Turned by hand, this wheel is also the nut that drives a lathe tailstock's spindle, left-hand Acme 12.7 × 2.54 mm, against 1 kN. Its hub runs in a 24 mm seat, 5 mm deep in the housing's rear face, and is held endwise by a split ring on that face, 3.8 mm thick with a 19.6 mm bore, whose four M4 screws, 12.8 mm long overall, go in on a 38 mm circle with the wheel in place. The spindle's rear end moves between 9 and 45 mm behind the face, the bed lies 89 mm below the axis, and a crank handle with a 5.97 mm shank, 6.5 mm long, and a 7.2 mm shoulder is riveted in at a radius of 30 mm, where it takes 150 N. Expect swarf, weekly oil and 500 wheels a year.

Cast iron suits both jobs: it takes the shape of a rim and runs well as a nut on steel. The wheel is sand-cast hub up, and hub, groove, bore and thread are cut in one chucking, so that they share one axis.

The thread is 22 mm long. With the spindle fully forward, 4.7 turns still bear at full depth, at about 5 MPa under 1 kN. The 4.2 mm groove for the ring leaves 3 mm of iron over the thread. Behind it the hub stands clear of the rim, with 15 mm behind the seated screw heads, enough to draw the screws out.

At 83.5 mm across, the rim leaves 47 mm over the bed for the fingers. Twelve scallops give them a hold. The handle's seat is sunk 3 mm under the rim's crest, about 1.5 mm into the sloping dish at its shallowest, so that it cleans up all round.

The model, in FreeCAD:

```python
"""Handwheel: z runs from the crest of its rim toward the hub, and the housing's rear face lies at z = 37."""

import FreeCAD as App
import Part
from FreeCAD import Vector
from math import atan2, cos, hypot, pi, radians, sin, sqrt, tan

SEAT_D, SEAT_L = 24, 5  # the wheel's collar runs in it
PITCH = 2.54
FLANK = 14.5
NUT_BORE, NUT_ROOT, NUT_TIP, NUT_CHAMFER = 10.2, 13, 0.9, 1.5
SPINDLE_Y = -20
WHEEL_Y, WHEEL_D, WHEEL_ANGLE = -30, 83.5, 162
RIM_T, RIM_ROUND, RIM_EDGE = 10.5, 5, 2.5
WEB_R, WEB_Z = 30, 1.2
DISH_R, DISH_DEPTH, DISH_BLEND = 7.2, 20, 2
SCALLOPS, SCALLOP_R, SCALLOP_DEPTH = 12, 5.8, 4.1
SCALLOP_DRAFT, SCALLOP_EDGE = 0.5, 1.2
WHEEL_L, HUB_D, HUB_BLEND, BACK_DRAFT = 42, SEAT_D - 0.1, 13, 3
GROOVE_D, GROOVE_W, COLLAR_L = 19, 4.2, SEAT_L - 0.1
HANDLE_R = 30
HANDLE_SEAT_D = 7.6
HANDLE_SINK = 3  # the seat's floor lies 1.5 or more under the cast dish, so that it cleans up all round
HANDLE_HOLE = 6
HANDLE_SHANK_L = 6.5
NUT_START = SPINDLE_Y - WHEEL_Y + PITCH * (3.5 - WHEEL_ANGLE / 360)  # lays the wheel's groove over the spindle's crest
WHEEL_PARTING = RIM_T - RIM_EDGE

ORIGIN = Vector(0, 0, 0)
Z_AXIS = Vector(0, 0, 1)


def revolved(curves):
    """The solid that a closed profile in the XZ plane sweeps about the z axis."""
    profile = Part.Wire([curve.toShape() for curve in curves])
    return Part.Face(profile).revolve(ORIGIN, Z_AXIS, 360)


def acme_groove(root_d, mouth_d, tip, start, end):
    """The turns of a left-hand Acme groove that crosses +x at z = start."""
    mouth = tip + abs(mouth_d - root_d) * tan(radians(FLANK))
    profile = Part.makePolygon(
        [
            Vector(root_d / 2, 0, -tip / 2),
            Vector(mouth_d / 2, 0, -mouth / 2),
            Vector(mouth_d / 2, 0, mouth / 2),
            Vector(root_d / 2, 0, tip / 2),
            Vector(root_d / 2, 0, -tip / 2),
        ]
    )
    turns = int((end - start) / PITCH) + 1
    helix = Part.Wire(Part.makeLongHelix(PITCH, turns * PITCH, root_d / 2, 0, True))
    return helix.makePipeShell([profile], True, True).translated(Vector(0, 0, start))


def wheel_casting():
    """The wheel's outside, parted at the rim."""
    radius = WHEEL_D / 2
    low = Vector(0, 0, -RIM_T)
    low_edge = Vector(SCALLOP_R + SCALLOP_DRAFT, 0, -RIM_T)
    high_edge = Vector(SCALLOP_R + SCALLOP_DRAFT, 0, RIM_T)
    high = Vector(0, 0, RIM_T)
    scallop = revolved(
        [
            Part.LineSegment(low, low_edge),
            Part.Arc(low_edge, Vector(SCALLOP_R, 0, 0), high_edge),
            Part.LineSegment(high_edge, high),
            Part.LineSegment(high, low),
        ]
    ).translated(Vector(radius - SCALLOP_DEPTH + SCALLOP_R, 0, WHEEL_PARTING))
    scallops = [scallop.rotated(ORIGIN, Z_AXIS, (k + 0.5) * 360 / SCALLOPS) for k in range(SCALLOPS)]

    # the dish's arc lies level at the web; its blend touches the arc and the dish's floor
    rise = DISH_DEPTH - WEB_Z
    dish = hypot(WEB_R - DISH_R, rise) ** 2 / (2 * rise)
    drop = dish - rise + DISH_BLEND
    span = sqrt((dish + DISH_BLEND) ** 2 - drop**2)
    share = dish / (dish + DISH_BLEND)
    dish_mid = (pi / 2 + atan2(drop, span)) / 2
    dish_dir = Vector(cos(dish_mid), 0, sin(dish_mid))

    draft = radians(BACK_DRAFT)
    back_mid = radians(90 - BACK_DRAFT) / 2
    back_dir = Vector(cos(back_mid), 0, sin(back_mid))
    back = Vector(radius - RIM_EDGE + RIM_EDGE * sin(draft), 0, WHEEL_PARTING + RIM_EDGE * cos(draft))
    root = back.z + (back.x - HUB_D / 2) * tan(draft)
    blend = HUB_BLEND * tan(back_mid)

    web = Vector(WEB_R, 0, WEB_Z)
    crest = Vector(radius - RIM_ROUND, 0, 0)
    parting = Vector(radius, 0, WHEEL_PARTING)
    blend_start = Vector(HUB_D / 2 + blend * cos(draft), 0, root - blend * sin(draft))
    blend_end = Vector(HUB_D / 2, 0, root + blend)
    hub_edge = Vector(HUB_D / 2, 0, WHEEL_L)
    hub_centre = Vector(0, 0, WHEEL_L)
    floor_centre = Vector(0, 0, DISH_DEPTH)
    floor_edge = Vector(WEB_R - span, 0, DISH_DEPTH)
    dish_edge = Vector(WEB_R - span * share, 0, WEB_Z + dish - drop * share)

    crown = Part.BSplineCurve()
    crown.interpolate(Points=[web, crest], InitialTangent=Vector(1, 0, 0), FinalTangent=Vector(1, 0, 0))
    rim = Part.BezierCurve()
    rim.setPoles([crest, Vector(radius, 0, 0), parting])

    casting = revolved(
        [
            crown,
            rim,
            Part.Arc(parting, Vector(radius - RIM_EDGE, 0, WHEEL_PARTING) + back_dir * RIM_EDGE, back),
            Part.LineSegment(back, blend_start),
            Part.Arc(blend_start, Vector(HUB_D / 2 + HUB_BLEND, 0, root + blend) - back_dir * HUB_BLEND, blend_end),
            Part.LineSegment(blend_end, hub_edge),
            Part.LineSegment(hub_edge, hub_centre),
            Part.LineSegment(hub_centre, floor_centre),
            Part.LineSegment(floor_centre, floor_edge),
            Part.Arc(floor_edge, Vector(WEB_R - span, 0, DISH_DEPTH - DISH_BLEND) + dish_dir * DISH_BLEND, dish_edge),
            Part.Arc(dish_edge, Vector(WEB_R, 0, WEB_Z + dish) - dish_dir * dish, web),
        ]
    ).cut(scallops)

    # the scallops' outlines: all other edges are circles or lie in the XZ plane
    outlines = [e for e in casting.Edges if not isinstance(e.Curve, Part.Circle) and abs(e.CenterOfMass.y) > 1]
    return casting.makeFillet(SCALLOP_EDGE, outlines)


hub_end = Vector(0, 0, WHEEL_L)
nut_mouth = NUT_BORE / 2 + NUT_CHAMFER
nut_bore = Part.makeCylinder(NUT_BORE / 2, WHEEL_L, hub_end, -Z_AXIS)
nut_chamfer = Part.makeCone(nut_mouth, 0, nut_mouth, hub_end, -Z_AXIS)

groove_base = Vector(0, 0, WHEEL_L - COLLAR_L - GROOVE_W)
collar_groove = Part.makeCylinder(HUB_D, GROOVE_W, groove_base).cut(
    Part.makeCylinder(GROOVE_D / 2, GROOVE_W, groove_base)
)

# the handle's seat, its hole and the flare at the hole's back
handle_profile = Part.makePolygon(
    [
        Vector(0, 0, 0),
        Vector(HANDLE_SEAT_D / 2, 0, 0),
        Vector(HANDLE_SEAT_D / 2, 0, HANDLE_SINK),
        Vector(HANDLE_HOLE / 2, 0, HANDLE_SINK),
        Vector(HANDLE_HOLE / 2, 0, HANDLE_SINK + HANDLE_SHANK_L),
        Vector(HANDLE_HOLE, 0, HANDLE_SINK + HANDLE_SHANK_L + HANDLE_HOLE / 2),
        Vector(0, 0, HANDLE_SINK + HANDLE_SHANK_L + HANDLE_HOLE / 2),
        Vector(0, 0, 0),
    ]
)
handle_hole = Part.Face(handle_profile).revolve(ORIGIN, Z_AXIS, 360).translated(Vector(HANDLE_R, 0, 0))

wheel = (
    wheel_casting()
    .cut(nut_bore)
    .cut(nut_chamfer)
    .cut(acme_groove(NUT_ROOT, NUT_BORE - 0.4, NUT_TIP, NUT_START, WHEEL_L + 1))
    .cut(collar_groove)
    .cut(handle_hole)
)

result = wheel
Part.show(result)
```
